One plate carries the lift motor of a small robot and lets the fitter tension its belt. Origin: motor axis, with the belt's other pulley toward −x.

A bridge lies on the plate's upper face. Its slots let three M4 screws move ±2 mm along x, at (−59.4, −20), (−59.4, 2) and (−47.4, −9); they come from above. The motor stands on the same face, shaft down: 40 mm square, 30 mm pilot, four M4 on 23 radius at 45°, with screws that reach 4 mm below its face. A brake hangs under the plate on two M3 screws at (−4.7, 22) and (4.7, −22).

The belt runs with its middle 17.5 mm below the upper face and pulls with up to 100 N. A force gauge must be able to hook on and pull toward +x while the screws are tightened. There is no room for nuts underneath. The yearly number is 1,200.

All screws come from above or below into the plate itself, so it has to hold threads. Steel 4 mm thick gives M4 more than five turns, and matches the 4 mm that the motor's screws reach. In aluminium, threads that are loosened at each belt change would wear sooner.

A flat outline with holes suits laser cutting, which needs no tool of its own. The threads are tapped afterwards and the plate is zinc plated.

Between the bridge and the motor the plate is 36 mm wide. The belt pulls 15.5 mm below its middle: 100 x 15.5 / (36 x 4² / 6) = 16 MPa, so it hardly bends and the motor stays upright.

The pilot hole is 30.3, a loose fit, because the belt's tension and not the plate sets the motor's place. A nose on the +x side has a 5 mm eye, 27 mm from the axis, for the gauge's hook.

The part in FreeCAD (millimetres):

```python
"""Lift motor plate.

Drawn from the axis of the arm's elbow, not the motor's, with the underside on z = 0 and the upper face on z = 4.
The motor's axis is at Z_MOTOR, (-63.6, 24), and that of the belt's other pulley at QUILL, (-175, 0)."""

import math
import FreeCAD as App
import Part
from FreeCAD import Vector


def circle(radius, count, start=0.0, at=(0, 0)):
    """Evenly spaced points on a bolt circle."""
    turns = [math.radians(start + 360 * k / count) for k in range(count)]
    return [(at[0] + radius * math.cos(a), at[1] + radius * math.sin(a)) for a in turns]


OUTER_LINK = 175
PLATE = 4
MOTOR_100 = dict(pilot=30, bolts=circle(23, 4, 45), screw=4)
BELT_PITCH = 3
Z_BELT = dict(length=339, small=34, large=40)


def pitch_r(teeth):
    return teeth * BELT_PITCH / math.pi / 2


def centres(belt):
    """The distance between the pulleys that a stock belt asks for."""
    small, large = pitch_r(belt["small"]), pitch_r(belt["large"])
    free = belt["length"] - math.pi * (small + large)
    return (free + math.sqrt(free ** 2 - 8 * (large - small) ** 2)) / 4


QUILL = (-OUTER_LINK, 0)
MOTOR_Y = 24
Z_MOTOR = (QUILL[0] + math.sqrt(centres(Z_BELT) ** 2 - MOTOR_Y ** 2), MOTOR_Y)
Z_ANGLE = math.degrees(math.atan2(Z_MOTOR[1], Z_MOTOR[0] - QUILL[0]))
Z_PLATE_SCREWS = [(-123, 4), (-123, 26), (-111, 15)]
PULL_EYE_D = 5
PULL_EYE_X = 27
BRAKE_POST_R = 22.5
BRAKE_POSTS = circle(BRAKE_POST_R, 2, Z_ANGLE + 90, Z_MOTOR)


def holes(points, d, z0, z1):
    return [Part.makeCylinder(d / 2, z1 - z0, Vector(x, y, z0)) for x, y in points]


def around(centre, points):
    return [(centre[0] + x, centre[1] + y) for x, y in points]


def z_plate_outline():
    x, y = Z_MOTOR
    return [(-128, -2), (x + 22, -2), (x + 22, y - 12), (x + 33, y - 5), (x + 33, y + 5), (x + 22, y + 12), (x + 22, y + 27), (x - 22, y + 27), (x - 34, y + 10), (-128, y + 10)]


def motor_plate(outline, motor):
    points = [Vector(x, y, 0) for x, y in outline]
    plan = Part.Face(Part.makePolygon(points + points[:1]))
    body = plan.extrude(Vector(0, 0, PLATE))
    corners = [e for e in body.Edges if e.BoundBox.ZLength > PLATE / 2]
    body = body.makeFillet(3, corners)
    cuts = holes([motor], MOTOR_100["pilot"] + 0.3, 0, PLATE)
    cuts += holes(around(motor, [(PULL_EYE_X, 0)]), PULL_EYE_D, 0, PLATE)
    cuts += holes(around(motor, MOTOR_100["bolts"]), MOTOR_100["screw"], 0, PLATE)
    return body.cut(cuts)


plate = motor_plate(z_plate_outline(), Z_MOTOR)
plate = plate.cut(holes(Z_PLATE_SCREWS, 4, 0, PLATE) + holes(BRAKE_POSTS, 3, 0, PLATE))

result = plate
Part.show(result)
```
